A robot finger's first link is split along its middle plane. One half is driven; the other, this one, hides the thin rod that curls the fingertip. Fifteen a year.

Datum: the root pin's axis and the split plane (z = 0), x toward the fingertip.
- Root pin: 3 mm, passes right through. Tip pin: 3 mm, at x = 56, ends at z = 8.
- A lug of 11 mm radius at the root and a tongue of 9 mm radius at the tip both reach z = 3.8, and turn against the link.
- Rod: between z = 4.2 and 5.7. Its ends sweep radii of 6.7 mm about the root and 8.2 about the tip pin. In between it crosses from the -y side at the root to the +y side. Within the two radii, the pins in its ends reach z = 5.85, and a pad on the lug under its root end reaches z = 4.1.
- Driven half: M2 threads at (19, 6.3) and (37, -5.9).
- Room: a bracket at z = 9.2; radius 11.4 round the root and 10.1 round the tip pin.
- Load: 25 N at a fingertip 102 mm from the root.

The half is milled from 6061, all from the split side apart from the screw heads' counterbores. Its outline is two rounds, 11 mm at the root and 9.7 at the tip, joined by tangents, and it is 9 mm thick, 0.2 short of the bracket.

Slots 4 mm deep at both ends make room for lug and tongue. The middle between them, 29 mm long, is crossed by the rod's pocket, but on both sides of it meets the other half, so that the two screws make one stiff box.

The rod's pocket goes to 6 mm and leaves a 3 mm floor. It follows what the rod sweeps: a round of 7.1 mm at the root, one of 8.5 at the tip, and a slanting band between. At the tip 1.2 mm of wall remains.

The root hole is reamed through. The tip pin's hole stops at 8.1, so the pin is trapped between the halves and cannot be seen. The screws sit on either side of the band, with their heads sunk 2.2 mm.

The part in FreeCAD (millimetres):

```python
"""Rod link half."""

import math
import FreeCAD as App
import Part
from FreeCAD import Vector

LINK_L, LINK_W, LINK_ROOT_R, LINK_END_R, SLOT_W, ROOT_SLOT, END_SLOT = 56, 18, 11, 9.7, 8, 12.5, 14.5
ROD_EYES = (2.5, 2.2)
ROD_POCKET = 6
ROD_ANCHOR = (4.2, -41)
ROD_ON_TIP = (6, 24)
LEAD_IN = 0.3
Z = Vector(0, 0, 1)
CLEARANCE = {2: 2.4, 2.5: 2.9, 3: 3.4, 4: 4.5, 5: 5.5, 6: 6.6, 8: 8.4}
CAP_HEAD = {2: 3.8, 2.5: 4.5, 3: 5.5, 4: 7, 5: 8.5, 6: 10}


def polar(radius, angle):
    return radius * math.cos(angle), radius * math.sin(angle)


def clear(d, at, depth, sunk):
    """A screw's clearance hole and counterbore, down from at."""
    shank = Part.makeCylinder(CLEARANCE[d] / 2, depth, at, -Z)
    head = Part.makeCylinder((CAP_HEAD[d] + 0.5) / 2, sunk, at, -Z)
    return shank.fuse(head)


def reamed(d, at, depth):
    """A reamed hole with its lead-in, up from at."""
    lead_in = Part.makeCone(d / 2 + LEAD_IN, d / 2, LEAD_IN, at, Z)
    return Part.makeCylinder(d / 2, depth, at, Z).fuse(lead_in)


def tangent_outline(first, second, apart):
    """Two circles on the X axis and their common tangents."""
    angle = math.acos((first - second) / apart)
    (x1, y1), (x2, y2) = polar(first, angle), polar(second, angle)
    a, b = Vector(x1, y1, 0), Vector(x1, -y1, 0)
    c, d = Vector(apart + x2, -y2, 0), Vector(apart + x2, y2, 0)
    return Part.Face(Part.Wire([
        Part.Arc(a, Vector(-first, 0, 0), b).toShape(),
        Part.LineSegment(b, c).toShape(),
        Part.Arc(c, Vector(apart + second, 0, 0), d).toShape(),
        Part.LineSegment(d, a).toShape(),
    ]))


LINK_SCREWS = [(19, 6.3), (37, -5.9)]

half = tangent_outline(LINK_ROOT_R, LINK_END_R, LINK_L).extrude(Z * (LINK_W / 2))

# the fork at each end
for x in (ROOT_SLOT - 30, LINK_L - END_SLOT):
    half = half.cut(Part.makeBox(30, 30, SLOT_W / 2, Vector(x, -15, 0)))

tip = Vector(LINK_L, 0, 0)
corners = [Vector(0, -6.6, 0), tip, Vector(LINK_L, 8.3, 0), Vector(0, 0, 0)]
pocket = Part.Face(Part.makePolygon(corners + corners[:1])).extrude(Z * ROD_POCKET)
pocket = pocket.multiFuse([
    Part.makeCylinder(ROD_ANCHOR[0] + ROD_EYES[0] + 0.4, ROD_POCKET),
    Part.makeCylinder(ROD_ON_TIP[0] + 2.5, ROD_POCKET, tip).rotated(tip, Z, 180),  # seam toward the root
]).removeSplitter()
half = half.cut(pocket)

half = half.cut(reamed(3, Vector(0, 0, ROD_POCKET), LINK_W / 2 - ROD_POCKET))
half = half.cut(Part.makeCylinder(3 / 2, LINK_W / 2 - 0.9 - ROD_POCKET, Vector(LINK_L, 0, ROD_POCKET)))
for x, y in LINK_SCREWS:
    half = half.cut(clear(2, Vector(x, y, LINK_W / 2), LINK_W / 2, sunk=2.2))

result = half.removeSplitter()
Part.show(result)
```
